Design the axle of an idler that tightens a toothed belt deep inside a robot's arm, where a fitter can reach it only from underneath. The idler is bought: 12 mm bore, 27 mm wide, its lower face 5 mm above the floor of a channel in the casting. The channel is 17.2 mm wide, 3 mm deep and open at both ends. The axle must slide 5 mm along it and then be clamped by an M6 screw that comes up through a slot in the floor. At the idler's middle, 18.5 mm above the floor, the belt pushes with up to 450 N along the channel. Other parts begin 38 mm above the floor. 400 a year, dry and enclosed.

One screw from below has to clamp the axle while nobody can hold it from above, so the foot does the holding. It is 22 mm round with two flats 17 mm apart: the flats fit the channel and stop it from turning, and the full 22 mm lies along the belt's push. There the push tips the axle with 450 × 18.5 = 8.3 N m, which the screw balances over 11 mm with 760 N. Keeping the foot from sliding along the channel takes more: at a friction of 0.15, 450 / 0.15 = 3 kN. An M6 screw of class 8.8, fully tightened, clamps with about 9 kN.

A 16 mm collar lifts the idler's inner sleeve clear of the foot. The journal is 11.98 mm, a sliding fit. Above it a circlip groove keeps the idler on, and the end stops at 35.5 mm.

The M6 thread is 11 mm deep and hollows the journal's root, where bending is still only about 38 MPa. Free-cutting steel is therefore enough: turned, milled for flats and thread, and blackened.

CAD program (CadQuery, mm):

```python
"""Idler axle, upright: the channel's floor is z = 130, and the channel runs along y."""

import cadquery as cq

PITCH = {6: 1}  # ISO 261 coarse threads
LEAD_IN = 0.5
SLIP = 0.02

SPLINE_BELT_Z = 148.5
IDLER_SEAT = 130
IDLER_BORE = 12
IDLER_WIDTH = 27
IDLER_FOOT = 22
IDLER_FLATS = 17

CIRCLIP_GROOVE = (11.5, 1.1)  # DIN 471, 12 x 1
IDLER_Z = (SPLINE_BELT_Z - IDLER_WIDTH / 2, SPLINE_BELT_Z + IDLER_WIDTH / 2)
AXLE_R, AXLE_TOP = (IDLER_BORE - SLIP) / 2, IDLER_Z[1] + 3.5
AXLE_PROFILE = [
    (AXLE_R - LEAD_IN, AXLE_TOP),
    (AXLE_R, AXLE_TOP - LEAD_IN),
    (AXLE_R, IDLER_Z[0]),
    (8, IDLER_Z[0]),
    (8, IDLER_Z[0] - 1),
    (IDLER_FOOT / 2, IDLER_Z[0] - 1),
    (IDLER_FOOT / 2, IDLER_SEAT),
]
AXLE_TAP = (6, 11)  # diameter, depth

axle = (
    cq.Workplane("XZ")
    .polyline([(0, AXLE_TOP), *AXLE_PROFILE, (0, IDLER_SEAT)])
    .close()
    .revolve(360, (0, 0, 0), (0, 1, 0))
)

flats = (
    cq.Workplane("XY", origin=(0, 0, IDLER_SEAT))
    .rect(IDLER_FLATS, IDLER_FOOT + 2)
    .extrude(AXLE_TOP - IDLER_SEAT)
)
axle = axle.intersect(flats)

circlip_groove = (
    cq.Workplane("XY", origin=(0, 0, IDLER_Z[1]))
    .circle(CIRCLIP_GROOVE[0] / 2 + 1)
    .circle(CIRCLIP_GROOVE[0] / 2)
    .extrude(CIRCLIP_GROOVE[1])
)
axle = axle.cut(circlip_groove)

# the drill goes on under a blind thread
tap_d, tap_depth = AXLE_TAP
seat = cq.Workplane("XY", origin=(0, 0, IDLER_SEAT))
thread = seat.circle(tap_d / 2).extrude(tap_depth)
core = seat.circle((tap_d - PITCH[tap_d]) / 2).extrude(tap_depth + 3 * PITCH[tap_d])
axle = axle.cut(thread.union(core))

result = axle
```
